Design the standing axle of a crawler's road wheel. The wheel turns on it; the axle itself is clamped between two frame plates whose inner faces are 92 mm apart.

From the wheel's mid-plane, alike on both sides:
- a 6204 bearing (20 × 47 × 14) with its near face at 15;
- a hardened spacer, bore 20.1, from the bearing to 45.85, which passes the clamping force to the inner ring;
- an M12 bolt from outside through the frame plate, tightened to 21 kN, reaching 14 to 16 into the axle;
- an O-ring 17 × 1.5 that stops water creeping under the spacer.

The wheel carries up to 1.1 kN. It runs in water, sludge and grit. The clamping force must go through spacers and inner rings, never through the axle's ends. Quantity: 80 a year.

Sludge gets at the ends, so the axle is stainless 316, turned from bar with its journals ground to 20.01 for a light press in the bearings.

A collar 26 in diameter and 30 long stands between the bearings. Each bolt pulls spacer and inner ring against it: The bearing's bore has a corner of 1, so it touches the collar only between 22 and 26: 21 kN on that 151 mm² ring is 139 MPa, which 316 bears with its yield point of 200. For that to work the axle must be shorter than the stack, so it ends at 45.35, half a millimetre inside each spacer's end.

The O-ring's groove is 2 wide with a 17.7 root. Under a 20.1 bore that leaves 1.2 for a 1.5 cord, a squeeze of a fifth. The groove lies over the M12 thread, the weakest place: 133 mm² remain, so even the full 21 kN would give 158 MPa. Threads are 22 deep in holes drilled 28. The wheel's own 1.1 kN hardly counts beside the clamping.

The part in CadQuery (millimetres):

```python
"""Wheel axle."""

import math
import cadquery as cq

FRAME_HALF = 46
BEARING = (20, 47, 14)  # 6204
AXLE_COLLAR = 26
SPACER_PLAY, AXLE_SHORT = 0.15, 0.5  # at each end; the axle is the shorter, so the bolts clamp spacers and inner rings to its collar
O_GROOVE = (17.7, 2)
O_GROOVE_AT = 4
ROLLER_SEAT = 15
AXLE_THREAD, AXLE_DRILL = 22, 28  # depths


def section(corners):
    """The half section of a turned piece, from (diameter, z) corners."""
    return cq.Workplane("XZ").polyline([(d / 2, z) for d, z in corners]).close()


def drilled(diameter, depth, thread, point=140):
    """The half section of a blind hole below z = 0 with the drill's point; thread: (diameter, depth)."""
    tip = diameter / 2 / math.tan(math.radians(point / 2))
    return [(0, 0), (thread[0], 0), (thread[0], -thread[1]), (diameter, -thread[1]), (diameter, -depth), (0, -depth - tip)]


half = FRAME_HALF - SPACER_PLAY - AXLE_SHORT
seat = ROLLER_SEAT
thread = 12
core = 10.2

journal, near, (root, width) = BEARING[0] + 0.01, seat + BEARING[2] + O_GROOVE_AT, O_GROOVE
end = [(AXLE_COLLAR, seat), (journal, seat), (journal, near), (root, near), (root, near + width), (journal, near + width), (journal, half - 1), (journal - 2, half)]
axle = section([(0, -half)] + [(d, -z) for d, z in reversed(end)] + end + [(0, half)]).revolve(360, (0, 0, 0), (0, 1, 0))

bore = (
    section(drilled(core, AXLE_DRILL, (thread, AXLE_THREAD)))
    .revolve(360, (0, 0, 0), (0, 1, 0))
    .translate((0, 0, half))
)

result = axle.cut(bore).cut(bore.mirror("XY"))
```
